- Housing for the loudspeaker with which a delivery cart announces itself.
- Datum: the centre of a 62 x 62 mm mounting plate, 6 mm corner radius; z outward from its front face.
- The plate is 5 mm thick, with M3 threads right through on a 51 x 51 mm square.
- Speaker: 40 mm across, 5.5 mm deep, with a flat rim 2.6 mm wide to be glued; the cone faces outward.
- Its two wires come through a grommet at (0, −12), which stands 1.5 mm proud of the plate.
- Two M5 button heads hold the plate to the cart, at (±13, 19): 9.5 mm across, 2.75 mm proud of its front face.
- Room: up to 60 mm outward.
- Loads: passing knocks. Dust, no water.
- One to a cart, 20 carts a year.

The plate closes the back, so the case is an open box of the same 62 mm outline, sintered from PA12 and dyed black. Walls are 2 mm and the box is 15 mm deep, with a round face raised another 1.5 mm.

The speaker goes in from behind. A ring round its edge centres it, and a ledge at z = 12 takes the glued rim. In front the cone has open space and a 12 mm mouth, small enough to guard it. Behind, the speaker ends 6.5 mm from the plate, so wires, grommet and the two M5 heads have room; the heads also pass the corner posts by 4 mm.

The screws run through solid corner posts, so tightening them presses plastic onto the plate and doesn't bend the face. The heads sink 3.5 mm to a seat at z = 11.5. An M3 x 16 screw then reaches 4.5 mm into the plate, one and a half diameters, and doesn't come out behind.

The model, in FreeCAD:

```python
"""Sounder case."""

import FreeCAD as App
import Part
from FreeCAD import Vector

SOUNDER_W = 62
SOUNDER_R = 6
SOUNDER_H = 15
SOUNDER_WALL = 2
SOUNDER_FACE, SOUNDER_CROWN, SOUNDER_MOUTH, SOUNDER_SCREWS, SOUNDER_SEAT = 56, 1.5, 12, 51, 11.5
SPEAKER_D = 40
SPEAKER_RIM = 12


def block(w, h, x=0, y=0):
    """A square block standing on z = 0, centred on x, y."""
    return Part.makeBox(w, w, h, Vector(x - w / 2, y - w / 2, 0))


def rounded_block(w, r, h, x=0, y=0):
    """A square block with its upright edges rounded."""
    b = block(w, h, x, y)
    upright = [e for e in b.Edges if e.BoundBox.ZLength > h / 2]
    return b.makeFillet(r, upright)


def corners(pitch):
    """The four corners of a square, centred on the origin."""
    return [(x, y) for x in (-pitch / 2, pitch / 2) for y in (-pitch / 2, pitch / 2)]


inside = SOUNDER_H - SOUNDER_WALL
case = rounded_block(SOUNDER_W, SOUNDER_R, SOUNDER_H)
crown = Part.makeCone(SOUNDER_FACE / 2, SOUNDER_FACE / 2 - SOUNDER_CROWN, SOUNDER_CROWN,
                      Vector(0, 0, SOUNDER_H))
case = case.fuse(crown).removeSplitter()

cavity = block(SOUNDER_W - 2 * SOUNDER_WALL, inside)
for x, y in corners(SOUNDER_SCREWS + 2):
    cavity = cavity.cut(rounded_block(12, 4, inside, x, y))
case = case.cut(cavity)

seat = Part.makeCylinder(SPEAKER_D / 2 + SOUNDER_WALL, 3.5, Vector(0, 0, inside - 3.5))  # the speaker's seat
case = case.fuse(seat).removeSplitter()
case = case.cut(Part.makeCylinder(SPEAKER_D / 2 + 0.2, SPEAKER_RIM))
case = case.cut(Part.makeCylinder(SPEAKER_D / 2 - 2.6, inside + SOUNDER_CROWN))
case = case.cut(Part.makeCylinder(SOUNDER_MOUTH / 2, SOUNDER_H + SOUNDER_CROWN + 2, Vector(0, 0, -1)))

for x, y in corners(SOUNDER_SCREWS):
    case = case.cut(Part.makeCylinder(1.8, SOUNDER_H + 2, Vector(x, y, -1)))
    case = case.cut(Part.makeCylinder(3.2, SOUNDER_H - SOUNDER_SEAT + 1, Vector(x, y, SOUNDER_SEAT)))

result = case.removeSplitter()
Part.show(result)
```
